- Seat for a sheet guard on the hydraulic cylinder of a crane's leg.
- Datum: the cylinder's axis; distances along it from the foot pin.
- Cylinder barrel: 76.2 mm outside, free between 70 and 690 mm.
- Guard: a channel of 3 mm sheet, from 185 to 565 mm, about 2 kg. Its flat inner face lies 47.6 mm from the axis, and its flanges pass the barrel's sides with 0.5 mm of play.
- An oil pipe of 10 mm runs lengthwise outside the guard, straight over the middle, 62 mm from the axis. It stays in place when the guard's fixings are retightened.
- Loads: the guard's weight, knocks and vibration.
- Rain and mud; the guard comes off for repairs.
- Quantity: 600 a year.

The guard needs something flat and threaded on a round barrel whose wall must not be drilled. A block of 9.5 mm S355, cut by laser and welded where it touches the barrel, fills exactly the space between barrel and guard.

It measures 56 by 44 mm and sits at 517 to 561 mm, near the guard's end. The flanges steady the rest of the guard against the barrel.

Two M6 threads lie 22 mm apart along the cylinder, both 18 mm to one side of the middle. A screw head there starts 12.7 mm off centre, so a key reaches it past the pipe, which ends at 5 mm.

The offset helps the tap as well. At 18 mm the barrel has already fallen away 4.5 mm behind the pad, so the thread can run right through. A 10 mm screw holds in 7 mm of it.

The model, in build123d:

```python
"""Guard pad. x runs across the cylinder from its middle, y along it from the foot pin; z = 0 touches the barrel, 38.1 from the axis, and z points outward."""

import cmath
import math
from build123d import *

def grid(us, vs):
    return [(u, v) for u in us for v in vs]


T10 = 9.53
GUARD_PAD = (56, 44)
GUARD_SCREWS = grid((18,), (528, 550))


def outline(corners):
    """A face through sharp corners (u, v), rounded corners (u, v, r) and lobes."""
    at = [complex(*c[:2]) for c in corners]
    after = lambda items: items[1:] + items[:1]
    hand = math.copysign(1, sum((a.conjugate() * b).imag for a, b in zip(at, after(at))))
    wrap = [hand * c[2] if len(c) == 4 else 0 for c in corners]
    ways = [cmath.rect(1, cmath.phase(b - a) + math.asin((p - q) / abs(b - a))) for a, b, p, q in zip(at, after(at), wrap, after(wrap))]
    bends = []
    for corner, centre, r, way_in, way_out in zip(corners, at, wrap, ways[-1:] + ways[:-1], ways):
        trim = corner[2] * math.tan(abs(cmath.phase(way_out / way_in)) / 2) if len(corner) == 3 else 0
        bends.append([Vector(p.real, p.imag) for p in (centre - way_in * (trim + 1j * r), way_in, centre + way_out * (trim - 1j * r))])
    edges = []
    for (start, way, end), following in zip(bends, after(bends)):
        if (end - start).length > 1e-6:
            edges.append(Edge.make_tangent_arc(start, way, end))
        edges.append(Edge.make_line(end, following[0]))
    face = Face(Wire(edges))
    return face if face.normal_at().Z > 0 else -face


def rect(u0, u1, v0, v1, r=0):
    return [(u, v, r) for u, v in ((u0, v0), (u1, v0), (u1, v1), (u0, v1))]


def around(centre, w, h, r=0):
    return rect(centre[0] - w / 2, centre[0] + w / 2, centre[1] - h / 2, centre[1] + h / 2, r)


t = T10
shape = around((0, (GUARD_SCREWS[0][1] + GUARD_SCREWS[1][1]) / 2), *GUARD_PAD, 4)
holes = {6: GUARD_SCREWS}
windows = ()

face = lambda s: s if isinstance(s, Face) else outline(s)
with BuildPart() as part:
    with BuildSketch():
        Circle(shape / 2) if isinstance(shape, (int, float)) else add(face(shape))
        for window in windows:
            add(face(window), mode=Mode.SUBTRACT)
        for d, places in (holes or {}).items():
            with Locations(*places):
                Circle(d / 2, mode=Mode.SUBTRACT)
    extrude(amount=t)

result = part.part
```
